This piece joins a linear axis's rail to its motor plate and holds the screw's thrust bearings. Measure x from the rail's end face, z from its base, y from the middle.

- Rail end: M4 threads at y ±37, z 6 and 23; slip holes for 4 mm dowels at y ±24, z 5.
- Screw axis: z 31. Two bearings, 28 outside and 8 wide, start at x 3. A cap with a 3.5 mm nose clamps them with four M4 on a 37 circle.
- Screw tip: x 52. A coupling up to 40 across joins it to the motor; its clamp screws, at x 43 and 71, are turned from above.
- Motor plate: face at x 86, spigot 55 × 2, M4 at y ±35.5, z 14 and 48.
- Cover: rests at z 59 up to x 13, M4 at x 6.5, y ±36.5.
- Two rubber stops press into 5 mm holes at y ±15.5, z 16.

Thrust is 245 N both ways, motor torque 1.27 N m. We need 400 a year.

Bearing seat and motor plate recess must share one axis, so one piece carries both, bored in one set-up. It is milled from 6061-T6 bar, which suits 400 a year without a casting tool.

The middle of the bearing wall is 22 mm thick. A 3 mm lip with a 22 mm bore stops the outer rings, and the cap's nose enters behind them with its flange 0.5 mm off the wall, so it always clamps the rings.

A top window from x 22 to 75, 64 wide, shows both clamp screws. The sides are open too, which leaves two top bars, 9 × 13 mm, and a 50 mm wide floor bar. The floor is hollowed to 46 mm across for the coupling and is still 7 mm thick at its lowest.

The rail screws sit in side notches with 7 mm under their heads. Thrust acts above them and tips the bracket about its lower edge, so the upper two bear up to 245 × 30 / (2 × 22) = 167 N each. Four 5 mm holes in the motor-end wall let a hex key reach them.

CAD program (CadQuery, mm):

```python
"""Motor bracket. Its face on the rail is x = 0."""

import math
import cadquery as cq

AXIS_Z = 31
FIXED_BEARING = (12, 28, 8)  # 7001 angular contact pair, back to back
LEAD_IN = 0.5  # chamfer at the bores' mouths
RAIL_FLOOR = 10
END_SCREWS = [(y, z) for y in (-37, 37) for z in (6, 23)]  # M4 into both ends of the rail
END_DOWELS = [(-24, 5), (24, 5)]
DOWEL_PRESS_D, DOWEL_PRESS_DEPTH = 3.97, 8  # pressed into the bracket
WALL_T, WALL_BOTTOM, WALL_TOP = 13, 1, 59
NOTCH_D, NOTCH_DEPTH = 8.4, 6
SIDE_NOTCH_W, SIDE_NOTCH_R = 10.4, 1.6  # the bracket's notches are milled from the side
BUFFER_AT = [(-15.5, 16), (15.5, 16)]
BUFFER_HOLE_D, BUFFER_HOLE_DEPTH = 5, 7.5
BRACKET_L, BRACKET_W, BRACKET_TOP, BRACKET_STEP = 86, 82, 62, 13.5
BEARING_WALL_T = 22
BEARING_LIP, BEARING_LIP_D = 3, 22  # the outer rings' shoulder
TOP_WINDOW_TO, TOP_WINDOW_W, TOP_WINDOW_R = 75, 64, 2.5
TOP_WINDOW_END_R = 4.5  # these corners run down the end wall
SIDE_WINDOW_TO, SIDE_WINDOW_TOP, SIDE_WINDOW_R = 72, 49, 3.5
FLOOR_BAR_W, FLOOR_BAR_TOP = 50, 14
COUPLING_ROOM_D = 46  # hollow in the floor bar, for the bearing cap and couplings to 40 across
BACK_FACE_D, BACK_FACE_W = 70, 32  # round recess in the end wall's inner face
KEY_HOLE_D = 5  # the hex key's way to the bracket's screws
PILOT_D = 50
SPIGOT_D = 55
SPIGOT_L = 2
PLATE_SCREWS = [(y, AXIS_Z + z) for y in (-35.5, 35.5) for z in (-17, 17)]  # M4
BEARING_CAP_PCD = 37
COVER_SCREW_Y = 36.5
THREAD_PITCH = {2: 0.4, 2.5: 0.45, 3: 0.5, 4: 0.7, 5: 0.8, 6: 1, 24: 1.5}
TAP_DRILL = {2: 1.6, 2.5: 2.05, 3: 2.5, 4: 3.3, 5: 4.2, 6: 5, 24: 22.5}
CLEARANCE = {2: 2.4, 2.5: 2.9, 3: 3.4, 4: 4.5, 6: 6.6}
DRILL_POINT = 140
COVER_TAP = 9.5
PLATE_TAP = 9.6
BEARING_CAP_TAP = 9.5


def across(x, facing=1):
    """The plane square to the rail at x, with (y, z) as its coordinates; facing -x, its y is mirrored."""
    return cq.Plane(origin=(x, 0, 0), xDir=(0, facing, 0), normal=(facing, 0, 0))


def polar(r, angle):
    return (r * math.cos(math.radians(angle)), r * math.sin(math.radians(angle)))


def diagonals(pcd, z=0):
    """Four places on a bolt circle, at 45 degrees."""
    return [(a, z + b) for a, b in (polar(pcd / 2, 45 + 90 * k) for k in range(4))]


def tap_drill_depth(size, depth):
    return depth + 2 * THREAD_PITCH[size]


def point_length(d):
    return d / 2 / math.tan(math.radians(DRILL_POINT / 2))


def blind_hole(d, depth, drill=None, drill_depth=None, mouth=0):
    """A hole down from z = 0, of diameter d to depth; beyond it the drill's own hole and its point."""
    drill, drill_depth = drill or d, drill_depth or depth
    top = [(d / 2 + mouth, 0), (d / 2, -mouth)] if mouth else [(d / 2, 0)]
    step = [(drill / 2, -depth), (drill / 2, -drill_depth)] if drill < d else []
    return (
        cq.Workplane("XZ")
        .polyline([(0, 0), *top, (d / 2, -depth), *step, (0, -drill_depth - point_length(drill))])
        .close()
        .revolve(360, (0, 0, 0), (0, 1, 0))
    )


def tapped_hole(size, depth, mouth=0):
    return blind_hole(size, depth, TAP_DRILL[size], tap_drill_depth(size, depth), mouth)


def holes_at(plane, points, hole):
    """The hole's solid at each of the points on the plane."""
    return cq.Workplane(plane).pushPoints(points).eachpoint(lambda loc: hole.val().moved(loc), True)


cover_tap = tapped_hole(4, COVER_TAP, mouth=1)  # room for the screw's cone
plate_tap, cap_tap = tapped_hole(4, PLATE_TAP), tapped_hole(4, BEARING_CAP_TAP)
dowel_hole, buffer_hole = blind_hole(DOWEL_PRESS_D, DOWEL_PRESS_DEPTH, mouth=0.3), blind_hole(BUFFER_HOLE_D, BUFFER_HOLE_DEPTH, mouth=0.3)
seat, pilot, recess = FIXED_BEARING[1] / 2, PILOT_D / 2, SPIGOT_D / 2

bracket = (
    cq.Workplane("XZ")
    .polyline([(0, WALL_BOTTOM), (BRACKET_L, WALL_BOTTOM), (BRACKET_L, BRACKET_TOP), (BRACKET_STEP, BRACKET_TOP), (BRACKET_STEP, WALL_TOP), (0, WALL_TOP)])
    .close()
    .extrude(BRACKET_W / 2, both=True)
)

# Open sides, under the two top bars
for s in (-1, 1):
    side_window = (
        cq.Workplane("XY", origin=(WALL_T, s * (FLOOR_BAR_W + BRACKET_W) / 2, SIDE_WINDOW_TOP - BRACKET_TOP))
        .box(SIDE_WINDOW_TO - WALL_T, BRACKET_W, BRACKET_TOP, centered=(False, True, False))
        .edges("|Y")
        .fillet(SIDE_WINDOW_R)
    )
    bracket = bracket.cut(side_window)

# Room for the coupling, from the top window down to the floor bar
window = (
    cq.Workplane("XY", origin=(BEARING_WALL_T, 0, FLOOR_BAR_TOP))
    .box(TOP_WINDOW_TO - BEARING_WALL_T, TOP_WINDOW_W, BRACKET_TOP, centered=(False, True, False))
    .edges("|Z and <X")
    .fillet(TOP_WINDOW_R)
    .edges("|Z and >X")
    .fillet(TOP_WINDOW_END_R)
)
coupling_room = (
    cq.Workplane(across(BEARING_WALL_T))
    .center(0, AXIS_Z)
    .circle(COUPLING_ROOM_D / 2)
    .extrude(TOP_WINDOW_TO - BEARING_WALL_T)
)
outer, middle = BACK_FACE_D / 2, (BACK_FACE_D - BACK_FACE_W) / 2
inner = outer - BACK_FACE_W
back_face = (
    cq.Workplane(across(SIDE_WINDOW_TO))
    .center(0, AXIS_Z)
    .moveTo(outer, 0)
    .threePointArc((0, outer), (-outer, 0))
    .threePointArc((-middle, -BACK_FACE_W / 2), (-inner, 0))
    .threePointArc((0, inner), (inner, 0))
    .threePointArc((middle, -BACK_FACE_W / 2), (outer, 0))
    .close()
    .extrude(TOP_WINDOW_TO - SIDE_WINDOW_TO)
)
bracket = bracket.cut(window).cut(coupling_room).cut(back_face)

# Bearing seat 28 H7, and the pilot with the recess for the motor plate, in line
bearing_bore = (
    cq.Workplane("XY", origin=(0, 0, AXIS_Z))
    .polyline([(0, 0), (BEARING_WALL_T, 0), (BEARING_WALL_T, seat + LEAD_IN), (BEARING_WALL_T - LEAD_IN, seat), (BEARING_LIP, seat), (BEARING_LIP, BEARING_LIP_D / 2), (0, BEARING_LIP_D / 2)])
    .close()
    .revolve(360, (0, 0, 0), (1, 0, 0))
)
pilot_bore = (
    cq.Workplane("XY", origin=(0, 0, AXIS_Z))
    .polyline([(TOP_WINDOW_TO - 1, 0), (BRACKET_L, 0), (BRACKET_L, recess + LEAD_IN), (BRACKET_L - LEAD_IN, recess), (BRACKET_L - SPIGOT_L - LEAD_IN, recess), (BRACKET_L - SPIGOT_L - LEAD_IN, pilot), (TOP_WINDOW_TO - 1, pilot)])
    .close()
    .revolve(360, (0, 0, 0), (1, 0, 0))
)
bracket = bracket.cut(bearing_bore).cut(pilot_bore)

# Notches for the heads of the four screws into the rail; the lower two are open to the corner
for y, z in END_SCREWS:
    height = SIDE_NOTCH_W * (2 if z < RAIL_FLOOR else 1)
    notch = (
        cq.Workplane("XY", origin=(WALL_T - NOTCH_DEPTH, math.copysign(abs(y) + NOTCH_D / 2, y), z + SIDE_NOTCH_W / 2 - height))
        .box(2 * NOTCH_DEPTH, 2 * NOTCH_D, height, centered=(False, True, False))
        .edges("|Y")
        .fillet(SIDE_NOTCH_R)
    )
    bracket = bracket.cut(notch)

screw_holes = cq.Workplane(across(0)).pushPoints(END_SCREWS).circle(CLEARANCE[4] / 2).extrude(WALL_T)
key_holes = cq.Workplane(across(SIDE_WINDOW_TO)).pushPoints(END_SCREWS).circle(KEY_HOLE_D / 2).extrude(BRACKET_L)
cover_plane = cq.Plane(origin=(WALL_T / 2, 0, WALL_TOP), xDir=(1, 0, 0), normal=(0, 0, 1))
bracket = (
    bracket.cut(screw_holes)
    .cut(key_holes)
    .cut(holes_at(across(0, -1), END_DOWELS, dowel_hole))
    .cut(holes_at(across(0, -1), BUFFER_AT, buffer_hole))
    .cut(holes_at(across(BEARING_WALL_T), diagonals(BEARING_CAP_PCD, AXIS_Z), cap_tap))
    .cut(holes_at(across(BRACKET_L), PLATE_SCREWS, plate_tap))
    .cut(holes_at(cover_plane, [(0, s * COVER_SCREW_Y) for s in (-1, 1)], cover_tap))
)

result = bracket
```
